The front of a robot forearm's plastic hood rests on two posts, which also set how far its gasket is squeezed.

- Each stands on a 10 mm aluminium plate with an M5 thread right through.
- Its top must be 97 mm above the plate. An M4 screw comes down through the hood and enters 6 mm.
- A toothed belt runs past, its back 12 mm from the post's axis. Keep at least 5 mm clear of it.
- Load: the gasket's push on the hood, under 100 N of pull per post, plus shaking as the arm moves.
- The post has to be tightened with an ordinary spanner, and must not turn when the hood is unscrewed.
- Dry, closed room. 600 a year.

Hexagon bar brings its own spanner flats, so the post is only sawn to length, turned down at the foot, threaded at both ends and anodised. 6061 is light, which counts on a moving arm.

At 8 mm across flats it measures 9.2 mm over corners, so more than 7 mm remains to the belt. It also leaves 2 mm of wall round the M4 thread. That thread is 9 mm deep for a screw that enters 6 mm, so the screw can't bottom before the hood is tight.

The foot is an M5 stud, 8 mm long, which stays within the plate's 10 mm. Behind the thread is a 3.8 mm undercut, so that the hexagon seats flat and the post stands square. Even there 100 N makes only 100 / 11.3 = 9 MPa. But that neck lets the foot be tightened to about 2 N m only, and the M4 screw can sit as tight, so the larger thread alone doesn't ensure that the post stays put when the screw is undone. The stud therefore goes in with medium thread locker, which must cure before the hood goes on, and the M4 screw goes in dry.

The part in FreeCAD (millimetres):

```python
"""Short hood post."""

import math

import FreeCAD as App
import Part
from FreeCAD import Vector

PITCH = {3: 0.5, 4: 0.7, 5: 0.8, 6: 1, 8: 1.25, 12: 1, 15: 1}  # M12 and M15 are fine threads
LEAD_IN = 0.5
COVER_WALL = 3

RIM = 533
ROOF = 646
HUMP = 692
DIMPLE_DEPTH = 3
NUT_PLATE_T = 10
POST_PAD, POST, POST_STUD = 498, {ROOF: 8, HUMP: 10}, 8
POST_LENGTHS = {ROOF: ROOF - DIMPLE_DEPTH - COVER_WALL - RIM - NUT_PLATE_T, HUMP: HUMP - DIMPLE_DEPTH - COVER_WALL - POST_PAD}


def post_hole(length):
    d, depth = 4, 9
    drill_depth = depth + 2 * PITCH[d]
    thread = Part.makeCylinder(d / 2, depth, Vector(0, 0, length - depth))
    drill = Part.makeCylinder((d - PITCH[d]) / 2, drill_depth, Vector(0, 0, length - drill_depth))
    return [thread, drill]


top = ROOF

length = POST_LENGTHS[top]

corner = POST[top] / 2 / math.cos(math.radians(30))
points = [Vector(corner * math.cos(math.radians(60 * k)), corner * math.sin(math.radians(60 * k)), 0) for k in range(6)]
post = Part.Face(Part.makePolygon(points + points[:1])).extrude(Vector(0, 0, length))

lead_in = Part.makeCone(5 / 2 - LEAD_IN, 5 / 2, LEAD_IN, Vector(0, 0, -POST_STUD))
stud = Part.makeCylinder(5 / 2, POST_STUD - LEAD_IN - 2, Vector(0, 0, -POST_STUD + LEAD_IN))
neck = Part.makeCylinder(3.8 / 2, 2, Vector(0, 0, -2))
post = post.multiFuse([neck, stud, lead_in]).removeSplitter()

for hole in post_hole(length):
    post = post.cut(hole)

result = post
Part.show(result)
```
